A window motor's harness plug needs a shroud round two bare tabs. z = 0 is the face of the PBT-GF30 arm that carries it; the plug comes from −z. u and v are measured from the middle of the pair.

- Arm: a spigot, 4 (u) × 9.6 (v) mm and 2 high, with larger corner radii on its −u side. The face round it is 14 mm wide (v ±7) and ends at u −3.8.
- Tabs: 2.8 × 0.76 mm, at v = ±2.5, tips at z −12.25.
- Plug nose: oblong with round ends, 12.4 × 14.4 mm, 20 long. A groove on the +u side, v 1.5 to 3.3, open down to u 4.2, makes it fit one way only.
- Plug latch: snaps behind an edge at z −11.5, 9.3 mm from the centre, 25° round from −u toward +v.
- The motor's flange starts at u 10.7.
- 100 N to plug in. Rain, −40 to 80 °C. 200,000 a year.

The arm is PBT-GF30, so the socket is too, and the two can be welded without glue or clips. It is a separate moulding: the tabs then stay open while the arm is moulded round them, and the socket can have its own colour.

The weld is ultrasonic, and a flat floor would give it nothing to melt first. So the floor's outer face has a pointed ridge all round the spigot's hole, 0.5 mm high and 1 mm wide, with its crest 0.9 mm from the hole's sides. There it lies on the arm on every side, as the arm's face goes on for 1.75 mm past the hole even at its end. The ridge stands past z = 0 until the weld melts it down.

The tube is 16 × 18 mm outside, leaving 2.7 mm to the motor's flange, with walls of about 1.5 mm. It is 23 mm long, so the tabs' tips lie 10.75 mm inside the mouth, out of reach of knocks.

A rib fits the plug's groove and runs the whole way to the mouth. A reversed plug stops there, before it touches a tab. A rib of the groove's own size would be too tight: with all 20 mm of the nose in, it would be 1.78 mm wide at the nose's tip, in a groove of 1.8 mm. That would leave 0.01 mm a side, less than mouldings vary. So the rib lies at v 1.6 to 3.2 and starts at u 4.3, which leaves 0.11 mm. Outside, a 2.4 mm wide catch slopes up so that the latch rides over it, and ends in a square edge at z −11.5. The outer wall parts at that edge, which needs no slide.

The 2 mm floor has a hole shaped like the spigot, with 0.05 mm of room all round, so it goes on only one way.

The part in CadQuery (millimetres):

```python
"""Plug socket. Takes the harness plug, whose latch rides up the catch's ramp."""

import cadquery as cq

DRAFT = 0.6
PLAY = 0.1
PLUG_W, PLUG_H, PLUG_L, PLUG_WALL = 16, 18, 23, 1.5
CATCH_L, CATCH_W, CATCH_H, CATCH_ANGLE = 4.5, 2.4, 1.3, -25
PLUG_KEY_U, PLUG_KEY_V = 4.3, (1.6, 3.2)  # an off-centre rib that stops a reversed plug at the mouth, 0.1 clear of the plug's groove
PLUG_SPIGOT = (9.6, 4)
RIDGE_W, RIDGE_AT = 1, 0.9  # the ridge that melts in the weld: its width, and from the spigot's hole to its crest
WALL = 2


def plug_spigot(play=0.0):
    """Rounder on one side, so that the socket goes on one way only."""
    return (
        cq.Workplane("XY")
        .rect(PLUG_SPIGOT[1] + play, PLUG_SPIGOT[0] + play)
        .extrude(-WALL)
        .edges("|Z and <X").fillet(2)
        .edges("|Z and >X").fillet(0.5)
    )


def plug_section(z, inset=0.0):
    return cq.Workplane("XY", origin=(0, 0, z)).slot2D(PLUG_H - 2 * inset, PLUG_W - 2 * inset, 90)


def plug_room():
    key = (
        cq.Workplane("XY", origin=(0, 0, -WALL))
        .moveTo((PLUG_KEY_U + PLUG_W / 2) / 2, sum(PLUG_KEY_V) / 2)
        .rect(PLUG_W / 2 - PLUG_KEY_U, PLUG_KEY_V[1] - PLUG_KEY_V[0])
        .extrude(WALL - PLUG_L, taper=DRAFT)
    )
    return plug_section(-PLUG_L, PLUG_WALL).extrude(PLUG_L - WALL, taper=DRAFT).cut(key)


def ridge_block(z, height):
    """A block on the ridge's outline, whose sides lean in at 45 degrees."""
    grow = PLAY + 2 * RIDGE_AT + RIDGE_W
    return (
        cq.Workplane("XY", origin=(0, 0, z))
        .rect(PLUG_SPIGOT[1] + grow, PLUG_SPIGOT[0] + grow)
        .extrude(height, taper=45)
    )


ridge = ridge_block(0, RIDGE_W).cut(ridge_block(RIDGE_W, -RIDGE_W))  # the slopes cross at the crest, half as high as the ridge is wide

side, face = -PLUG_W / 2, -PLUG_L / 2

catch = (
    cq.Workplane("XZ")
    .polyline([
        (side + 0.5, face),
        (side - CATCH_H, face),
        (side - CATCH_H, face - 1),
        (side + 0.5, face - CATCH_L),
    ])
    .close()
    .extrude(CATCH_W / 2, both=True)
    .rotate((0, 0, 0), (0, 0, 1), CATCH_ANGLE)
)

result = (
    plug_section(face).extrude(-face, taper=DRAFT)
    .union(plug_section(face).extrude(-PLUG_L - face, taper=DRAFT))
    .faces(">Z").edges().fillet(0.8)
    .union(catch)
    .union(ridge)
    .cut(plug_room())
    .cut(plug_spigot(PLAY))
)
```
